A transformer core has three upright limbs, joined at top and bottom by a yoke that carries their flux from one to the next. Positions count from the middle of the yoke.

- Limb centres lie at 0 and ±306 mm. The limbs' ends will be cut to suit the yoke's joints.
- Each limb is stacked from 0.27 mm sheet in six widths: 150, 135, 120, 100, 80 and 65 mm, out to total stacks of 75, 112, 134, 154, 168 and 176 mm.
- The limbs work at 1.60 T, 50 Hz. Loss and hum should be low.
- Two insulated clamping bolts, 14 mm over their sleeves, cross the stack at ±190 mm, at mid-height.
- Up to 824 mm of length is free, between the 16 mm rods that tie the clamps together at ±420 mm.
- The top yoke is fitted after the coils. 1,200 yokes a year.

Grain-oriented steel carries flux with little loss only along its rolling direction. The strips therefore lie lengthwise, and the joints are cut at 45°, so the flux turns the corner with little travel across the grain. The ends are mitred for the outer limbs, and a right-angled notch, reaching to mid-height, takes the pointed end of the centre limb. The joints are step-lapped: each two sheets lie 3 mm further along than the two before, in five steps that then repeat. The flux so passes each gap through the neighbouring sheets, which keeps loss and hum low.

The yoke repeats the limbs' six widths and stacks. Each packet so meets its own partner, and the iron section stays the same. The longest strip is 612 + 150 = 762 mm. Strips are sheared to length and stacked, which also allows the top yoke to be laced in sheet by sheet.

Two 14.5 mm holes pass the bolt sleeves. They must line up through the whole stack, though the strips step along, so each step's strips have them punched 3 mm nearer to one end than the step before. The holes take 14.5 × 176 = 2,550 of 22,500 mm², so the flux density rises to about 1.8 T beside them. That is a local price for clamping near the joints.

The model, in build123d:

```python
"""Yoke."""

from build123d import *

PACKETS = ((150, 75), (135, 112), (120, 134), (100, 154), (80, 168), (65, 176))  # strip width, stack over both sides
LIMB_PITCH = 306
YOKE_BOLT_Y = 190
SLEEVE_HOLE = 14.5
SIDES = (-1, 1)


def outline(points, plane=Plane.XY):
    """A face through (u, v) corners; a third number rounds that corner, or chamfers it if negative."""
    with BuildSketch() as sketch:
        turn = sum(a[0] * b[1] - b[0] * a[1] for a, b in zip(points, [*points[1:], points[0]]))
        Polygon(*[p[:2] for p in (points if turn > 0 else points[::-1])], align=None)
        for u, v, size in (p for p in points if len(p) == 3):
            (fillet if size > 0 else chamfer)(sketch.vertices().sort_by_distance((u, v, 0))[0], abs(size))
    return plane * sketch.sketch.face()


def laminated(strip):
    """strip(w) gives the outline of a lamination of half width w."""
    # Each step-lap joint is drawn at its middle step
    with BuildPart() as part:
        for width, stack in PACKETS:
            extrude(outline(strip(width / 2), Plane.YZ), stack / 2, both=True)
    return part.part


def yoke_bolts(z):
    return [Plane.YZ * Pos(s * YOKE_BOLT_Y, z) for s in SIDES]


p = LIMB_PITCH
with BuildPart() as part:
    add(laminated(lambda w: [(-p - w, -w), (p + w, -w), (p - w, w), (w, w), (0, 0), (-w, w), (w - p, w)]))
    with Locations(*yoke_bolts(0)):
        Hole(SLEEVE_HOLE / 2)

result = part.part
```
